The thin perforated lid of a robot is open along both sides and would sag there. This part stiffens one long edge from below. Datum: the line of lid holes that it uses, 51 mm in from the sheet's edge.
- The lid is 1.5 mm sheet, flat for 550 mm between a fold and a roll.
- Along the line there is a 4.5 mm hole every 14 mm, the first 21.6 mm from the fold. M4 screws come from above.
- A round opening lies 17 mm inboard of the line.
- Parts below leave 27 mm under the sheet.
- A hand presses with 100 N at mid-length.
- Two a year.

A flat strip would bend with the sheet, so the section needs an upright. Standard 20 x 20 x 3 angle has one and hangs 20 mm down, within the 27 mm free. As a beam over its own 536 mm, 100 N at the middle gives 13.4 N m, 46 MPa and about 1.1 mm of sag. That is plenty for a lid.

At 536 mm it stays clear of both the fold and the roll. Four holes 168 mm apart, twelve steps of 14 mm, fall on holes that the lid already has, so the sheet needs no extra drilling. They are 5.4 mm for clinch nuts, because nobody can hold a loose nut under a closed lid. The hole line lies 11 mm from the heel, which leaves the inner edge 8 mm short of the opening.

CAD program (OpenSCAD, mm):

```openscad
// Stringer. Carries an open side of the shell, from the tail's fold to the nose's roll.
//
// Drawn upside down: z = 0 bears on the underside of the lid, and the upright, which hangs down in use, points to +z.
// The heel is at y = 0, the lid's hole line at y = 11, and +y points inboard.

$fn = 96;
eps = 0.01;

MESH_ROW = 7;
// leg, wall, and its holes from the heel
STOCK_ANGLE = 20;
STOCK_ANGLE_T = 3;
STOCK_ANGLE_GAUGE = 11;
STRINGER_L = 536;
STRINGER_SCREWS = 4;
STRINGER_ROWS = 24;
STRINGER_HOLES = [for (k = [0 : STRINGER_SCREWS - 1]) (k - (STRINGER_SCREWS - 1) / 2) * STRINGER_ROWS * MESH_ROW];
CLINCH_HOLE = 5.4;

// A length of angle along x, its heel on the axis, drilled through its flat leg.
module stock_angle(length, holes, d) {
    difference() {
        rotate([90, 0, 90])
            linear_extrude(height = length, center = true)
                union() {
                    square([STOCK_ANGLE, STOCK_ANGLE_T]);
                    square([STOCK_ANGLE_T, STOCK_ANGLE]);
                }
        for (x = holes)
            translate([x, STOCK_ANGLE_GAUGE, -eps])
                cylinder(h = STOCK_ANGLE_T + 2 * eps, d = d);
    }
}

stock_angle(STRINGER_L, STRINGER_HOLES, CLINCH_HOLE);
```
